The nose of a hand rivet gun holds the screw-in nosepiece that bears on the rivet, and guides the sliding case that pulls the mandrel. Heights are below the underside of the body's floor.
- Body: steel floor 2.28 mm thick with a 15.8 mm hole. Its underside is flat for 16.3 mm across, centred on the hole, then curves up into the side walls at 4.1 mm radius. The nose stays on it for good.
- Nosepiece: M6 × 0.75, threaded from 1.2 to 6.5 mm behind its shoulder, with a 9 mm hexagon. The shoulder seats at 41.5 mm.
- Case: 13.6 mm across over its lowest 14 mm, 12.7 mm above. It leans up to 0.9° as it slides, about 0.5 mm at the floor, and must stop at 34.1 mm.
- Jaw tips, 5.9 mm across, reach down to 34.2 mm.
- Load: 7 kN from the nosepiece up into the floor.
- It must enter a channel 25 mm wide.
- 100,000 a year.

The load pushes the nose against the floor, so a shoulder should carry it and the joint need only keep the tube in place. I make the tube 18 mm across with a 15.5 mm spigot in the floor's hole. The floor's bends curve away from the shoulder's two sides, so it bears on 50 mm² of its 58 mm², or 140 MPa at 7 kN, and a weld round it holds the tube. That calls for low-carbon steel, C10C.

The bore is 14 mm. It guides the case's thick foot with 0.2 mm each side and leaves 0.65 mm round the slimmer part, which covers the lean. The 2 mm wall sees 70 MPa.

The bore ends in a ledge at 34.1 mm, the case's stop. A 9 mm well below it clears the jaw tips. The last 6.5 mm is solid and tapped through, so the nosepiece's whole thread engages. Outside, the tip narrows to 12 mm for access.

Every step of the bore gets smaller inward, so the tube can be cold extruded and the punch withdrawn. Only the threaded hole is drilled and tapped afterwards.

The part in CadQuery (millimetres):

```python
"""Nose tube. z = 0 is the shoulder under the body's floor."""

import cadquery as cq

SHEET = 2.28  # 13 gauge
TUBE_D, TUBE_L, TUBE_TIP_D, TUBE_TIP_L = 18, 41.5, 12, 4
TUBE_BORE = 14
SPIGOT_D = 15.5
TUBE_LEDGE = 34.1
WELL_D = 9
TUBE_WALL = 6.5
THREAD_D = 6


def outline(corners):
    """A polygon of (u, v) or (u, v, radius) corners."""
    points = [c[:2] for c in corners]
    sketch = cq.Sketch().polygon(points + points[:1])
    for c in corners:
        if len(c) > 2:
            corner = cq.selectors.NearestToPointSelector((c[0], c[1], 0))
            sketch = sketch.reset().vertices(corner).fillet(c[2])
    return sketch.reset()


def tube_profile(bore):
    return [(bore, -TUBE_L), (TUBE_TIP_D / 2, -TUBE_L, 1), (TUBE_D / 2, TUBE_TIP_L - TUBE_L, 7), (TUBE_D / 2, 0), (SPIGOT_D / 2, 0), (SPIGOT_D / 2, SHEET), (TUBE_BORE / 2, SHEET),
            (TUBE_BORE / 2, -TUBE_LEDGE, 0.3), (WELL_D / 2, -TUBE_LEDGE, 0.3), (WELL_D / 2 - 1, TUBE_WALL - TUBE_L, 0.3), (bore, TUBE_WALL - TUBE_L)]


corners = tube_profile(THREAD_D / 2)

result = cq.Workplane("XZ").placeSketch(outline(corners)).revolve(360, (0, 0, 0), (0, 1, 0))
```
